- Job: one of the two end plates of a robot wheel that rolls on 15 free barrel rollers. It holds one end of every roller.
- Datum: wheel axis and this plate's inner face. The opposite plate's inner face is 51.5 mm away.
- Rollers: 24° apart, middles on a 66.7 mm radius and midway between the plates, axes at 45° to the wheel axis. Seen from outside, the near end of each is turned anticlockwise from its middle.
- Roller pins: 6 mm thick, 40 mm long, M3 thread in each end.
- Hub: 21.9 mm spigot, six M4 threads on a 50 mm circle, and a 4 mm dowel at 26 mm radius, midway between two threads and opposite a roller.
- Load: 250 N radially on one roller end, and briefly 50 N along the roller's axis.
- Room: inside the 152.4 mm rolling circle.
- Dry indoor floors; 80 a year.

Each pin needs a seat square to an axis at 45°, so I cut the plate from 2 mm sheet with 15 teeth and bend a tab inward on each. The sheet is S700MC steel, zinc-plated after bending. It may crack over less than 1.5 times its thickness, so the bends have an inside radius of 3 mm, over a narrow die.

The pin hole lies 15.2 mm from the bend, where the tab is 13 mm wide. There the radial load gives 250 × 15.2 / 56.3 = 67 MPa. The axial load, across the thin way, gives 50 × 15.2 / 8.7 = 87 MPa. Together they stay far under the steel's yield of 700 MPa.

The tooth behind the bend sets the steel and the shape of the tooth's back. With a back that runs straight from the tip to the next gullet, and bends of 2 mm inside radius in 5052-H32, the neck between gullet and back is only 7.9 mm wide. The pin's end then lies 17.2 mm to the side of this neck and 12.6 mm inward. The sideways lever alone gives 250 × 17.2 / 20.8 = 207 MPa, over that alloy's yield of about 190 MPa. Where the pin keeps the tooth from twisting, both levers count: 250 × 29.8 / 20.8 = 358 MPa, nearly twice the yield.

So the plate is of steel, and each tooth's back has a shoulder that widens the neck to 10.4 mm. The neck's middle lies 19.4 mm to the side of the pin's end, so with both levers the radial load gives 250 × 32.0 / 36.1 = 222 MPa. The axial load adds about 150 MPa. Together they come to little more than half the yield. In the flat sheet the shoulder stays over 1 mm clear of the next tooth's tab. The plate weighs about 0.2 kg, where aluminium would weigh 0.07 kg.

The load returns once a turn, so the gullet at each tab's foot has a 2.5 mm radius that runs out tangent to the next tooth. A sharp notch there would start a crack.

The 22 mm bore centres on the spigot. The 4.1 mm dowel hole sets the angle, because screws in 4.5 mm holes would let the tabs of the two plates get out of line.

CAD program (CadQuery, mm):

```python
"""Left wheel plate."""

import math
import cadquery as cq

SHEET = 2  # thickness of the plate, S700MC steel
BEND_R = 3  # inside radius of the bends; this steel may crack over less than 1.5 thicknesses
CLEAR = {3: 3.4, 4: 4.5, 5: 5.5, 6: 6.6, 8: 9}  # clearance holes by thread
WHEEL_D, WHEEL_W = 152.4, 55.5
ROLLERS, ROLLER_ANGLE = 15, 45
ROLLER_D = 19
ROLLER_R = (WHEEL_D - ROLLER_D) / 2  # circle of the rollers' middles
PIN_L = 40
TAB_ROOT, TAB_TOP, TAB_TIP = 53, 66, 5
GULLET_R = 2.5  # rounds the foot of each tab, which takes the wheel's load once a turn
TOOTH_SHOULDER = (8, 4)  # behind and below each tooth's tip; widens its neck to 10.4
PLATE_BORE, HUB_PCD, HUB_SCREWS = 22, 50, 6
HUB_L = WHEEL_W - 2 * SHEET
HUB_DOWEL = (0, 26)
HUB_DOWEL_HOLE = 4.1


def polar(radius, degrees):
    return radius * math.cos(math.radians(degrees)), radius * math.sin(math.radians(degrees))


def rotated(point, degrees):
    return polar(math.hypot(*point), math.degrees(math.atan2(point[1], point[0])) + degrees)


hand = -1

turn = math.radians(ROLLER_ANGLE)
crease = (PIN_L / 2 - HUB_L / 2 * math.sin(turn)) / math.cos(turn)  # where the tab's inner face meets the plate's
reach = (HUB_L / 2 - PIN_L / 2 * math.sin(turn)) / math.cos(turn)  # from there to the pin
setback = BEND_R * math.tan(turn / 2)
root = crease - setback
bend = (
    cq.Workplane(cq.Plane((root, TAB_ROOT, -BEND_R), (0, 0, 1), (0, 1, 0)))
    .moveTo(BEND_R, 0)
    .lineTo(BEND_R + SHEET, 0)
    .threePointArc(polar(BEND_R + SHEET, ROLLER_ANGLE / 2), polar(BEND_R + SHEET, ROLLER_ANGLE))
    .lineTo(*polar(BEND_R, ROLLER_ANGLE))
    .threePointArc(polar(BEND_R, ROLLER_ANGLE / 2), (BEND_R, 0))
    .close()
    .extrude(TAB_TOP - TAB_ROOT)
)
low, high = (reach + 0.4 * TAB_TIP, ROLLER_R - 0.9 * TAB_TIP), (reach - 0.3 * TAB_TIP, ROLLER_R + 0.95 * TAB_TIP)
tab = (
    cq.Workplane(cq.Plane((crease, 0, 0), (math.sin(turn), 0, -math.cos(turn)), (math.cos(turn), 0, math.sin(turn))))
    .moveTo(*low)
    .threePointArc((reach + TAB_TIP, ROLLER_R), high)
    .lineTo(setback, TAB_TOP)
    .lineTo(setback, TAB_ROOT)
    .close()
    .moveTo(reach, ROLLER_R)
    .circle(CLEAR[3] / 2)
    .extrude(SHEET)
    .union(bend)
)

tip, gullet = (root, TAB_TOP), (root, TAB_ROOT - GULLET_R)
shoulder = (root - TOOTH_SHOULDER[0], TAB_TOP - TOOTH_SHOULDER[1])
next_shoulder = rotated(shoulder, -360 / ROLLERS)
to_next = (next_shoulder[0] - gullet[0], next_shoulder[1] - gullet[1])
run_out_angle = math.degrees(math.atan2(to_next[1], to_next[0]) - math.acos(GULLET_R / math.hypot(*to_next)))
run_out_x, run_out_y = polar(GULLET_R, run_out_angle)
run_out = (gullet[0] + run_out_x, gullet[1] + run_out_y)  # the next tooth's back is tangent here
angles = [180 + 360 * k / ROLLERS for k in range(ROLLERS)]

gullets = cq.Workplane("XY").pushPoints([rotated(gullet, a) for a in angles]).circle(GULLET_R).extrude(SHEET)
plate = (
    cq.Workplane("XY")
    .polyline([rotated(p, a) for a in angles for p in (run_out, gullet, tip, shoulder)])
    .close()
    .pushPoints([(0, 0)])
    .circle(PLATE_BORE / 2)
    .polarArray(HUB_PCD / 2, 0, 360, HUB_SCREWS)
    .circle(CLEAR[4] / 2)
    .pushPoints([HUB_DOWEL])
    .circle(HUB_DOWEL_HOLE / 2)
    .extrude(SHEET)
    .cut(gullets)
)
for a in angles:
    plate = plate.union(tab.rotate((0, 0, 0), (0, 0, 1), a))
if hand < 0:
    plate = plate.mirror("YZ")

result = plate
```
